Customers bolt their tools to this piece, the last one of a robot arm. Behind it sits a force sensor, and every load on the tool must pass through that sensor's hub and nowhere else.

Datum: the tool face, with depths behind it. The face follows ISO 9409-1-50-4-M6: 63 mm boss, 31.5 mm recess, four M6 on a 50 mm circle, one 6 mm dowel hole on that circle.

The sensor's hub is 33 mm across, with its face at 17 mm depth, a 12 mm centring hole and six M4 screws from behind on a 24 mm circle. Its gauged spokes lie level with that face. The sensor's body surrounds the boss with a 63.6 mm bore from 6.5 mm depth. Splashes must not pass that gap (IP54).

Loads: 5 kg, and up to 28 N m in any direction. 5,000 pieces a year.

The standard's boss and recess must be true to each other, so face, boss and recess are cut in one chucking. The piece is turned from 6061-T6 bar and anodised.

The plate is 14 mm thick, for M6 threads 8.5 mm deep. Behind it a 33 mm hub, 3 mm high, stands on the sensor's hub. The plate thus stays 3 mm off the spokes and 0.3 mm off the surrounding bore, and a tool's load goes through the hub. A short spigot of 11.96 mm centres it.

Six M4 threads, 7.2 mm deep, hold it. At 28 N m the worst screw takes about 2 x 28/(6 x 0.012) = 780 N. Their core holes end 1.5 mm below the recess, so nothing leaks through.

The gap is closed by an O-ring of 2 mm cord in a groove at 10.5 mm depth. It is squeezed by 0.4 mm, and rubber that soft carries little force past the sensor.

The part in FreeCAD (millimetres):

```python
"""Tool flange."""

import math

import FreeCAD as App
import Part
from FreeCAD import Vector

PITCH = {1.6: 0.35, 2.5: 0.45, 3: 0.5, 4: 0.7, 5: 0.8, 6: 1, 8: 1.25}
LEAD_IN = 0.5
SLIP = 0.04  # taken off a spigot
TOOL_BOSS_R = 31.5
TOOL_BOLT_R = 25
TOOL_RECESS = 31.5
TOOL_RECESS_DEPTH = 6.2
TOOL_DOWEL = 6
TOOL_THREAD = 8.5
TOOL_PLATE, TOOL_GAP, TOOL_SEAL_Z, TOOL_SEAL = 14, 0.3, -10.5, (60, 2)
SEAL_GROOVE, SEAL_GROOVE_R = 1.4 * TOOL_SEAL[1], TOOL_BOSS_R + TOOL_GAP - 0.8 * TOOL_SEAL[1]
SPOKE_Z = -25
SPOKE_HEIGHT = 8
SENSOR_HUB_R = 16.5
SENSOR_BOLT_R = 12
SENSOR_PILOT = 12
SENSOR_THREAD = 7.2
UP = Vector(0, 0, 1)
DOWN = Vector(0, 0, -1)


def C(size=LEAD_IN):
    """Marks a corner of an outline as chamfered."""
    return lambda corner, back, ahead: Part.LineSegment(corner + back * size, corner + ahead * size)


def R(size):
    """Marks a square corner of an outline as rounded."""
    def arc(corner, back, ahead):
        middle = corner + (back + ahead) * (size * (1 - math.sqrt(0.5)))
        return Part.Arc(corner + back * size, middle, corner + ahead * size)
    return arc


def outline(*points):
    """A face through points (r, z), each with an optional C() or R(); it is a half section on XZ."""
    corners = [Vector(p[0], 0, p[1]) for p in points]
    pieces = []  # start, end and curve of each corner
    for i, p in enumerate(points):
        corner = corners[i]
        if len(p) == 3:
            back = (corners[i - 1] - corner).normalize()
            ahead = (corners[(i + 1) % len(corners)] - corner).normalize()
            curve = p[2](corner, back, ahead)
            pieces.append((curve.StartPoint, curve.EndPoint, curve))
        else:
            pieces.append((corner, corner, None))
    edges = []
    for i, (start, end, curve) in enumerate(pieces):
        edges.append(Part.LineSegment(pieces[i - 1][1], start).toShape())
        if curve:
            edges.append(curve.toShape())
    return Part.Face(Part.Wire(edges))


def polar(radius, count, start=0, z=0):
    angles = [math.radians(start + i * 360 / count) for i in range(count)]
    return [Vector(radius * math.cos(a), radius * math.sin(a), z) for a in angles]


def drill(d, depth, point, direction=DOWN):
    return Part.makeCylinder(d / 2, depth, point, direction)


def tap(d, depth, point, direction=DOWN):
    """A blind thread, with its core hole three pitches deeper."""
    return [drill(d, depth, point, direction),
            drill(d - PITCH[d], depth + 3 * PITCH[d], point, direction)]


def tool_flange_section():
    hub, pilot, groove, half = SPOKE_Z + SPOKE_HEIGHT, (SENSOR_PILOT - SLIP) / 2, SEAL_GROOVE_R, SEAL_GROOVE / 2
    return outline((0, hub - 3), (pilot, hub - 3, C()), (pilot, hub), (SENSOR_HUB_R, hub), (SENSOR_HUB_R, -TOOL_PLATE, R(1)), (TOOL_BOSS_R, -TOOL_PLATE, C()),
                   (TOOL_BOSS_R, TOOL_SEAL_Z - half), (groove, TOOL_SEAL_Z - half), (groove, TOOL_SEAL_Z + half), (TOOL_BOSS_R, TOOL_SEAL_Z + half),
                   (TOOL_BOSS_R, 0, C()), (TOOL_RECESS / 2, 0, C()), (TOOL_RECESS / 2, -TOOL_RECESS_DEPTH), (0, -TOOL_RECESS_DEPTH))


flange = tool_flange_section().revolve(Vector(0, 0, 0), UP, 360)

holes = []
for point in polar(TOOL_BOLT_R, 4, 45):
    holes += tap(6, TOOL_THREAD, point)
dowel = Vector(0, -TOOL_BOLT_R, 0)
holes.append(drill(TOOL_DOWEL, TOOL_RECESS_DEPTH, dowel))
holes.append(drill(TOOL_DOWEL - 0.2, TOOL_RECESS_DEPTH + 1, dowel))
for point in polar(SENSOR_BOLT_R, 6, z=SPOKE_Z + SPOKE_HEIGHT):
    holes += tap(4, SENSOR_THREAD, point, UP)

result = flange.cut(holes).removeSplitter()
Part.show(result)
```
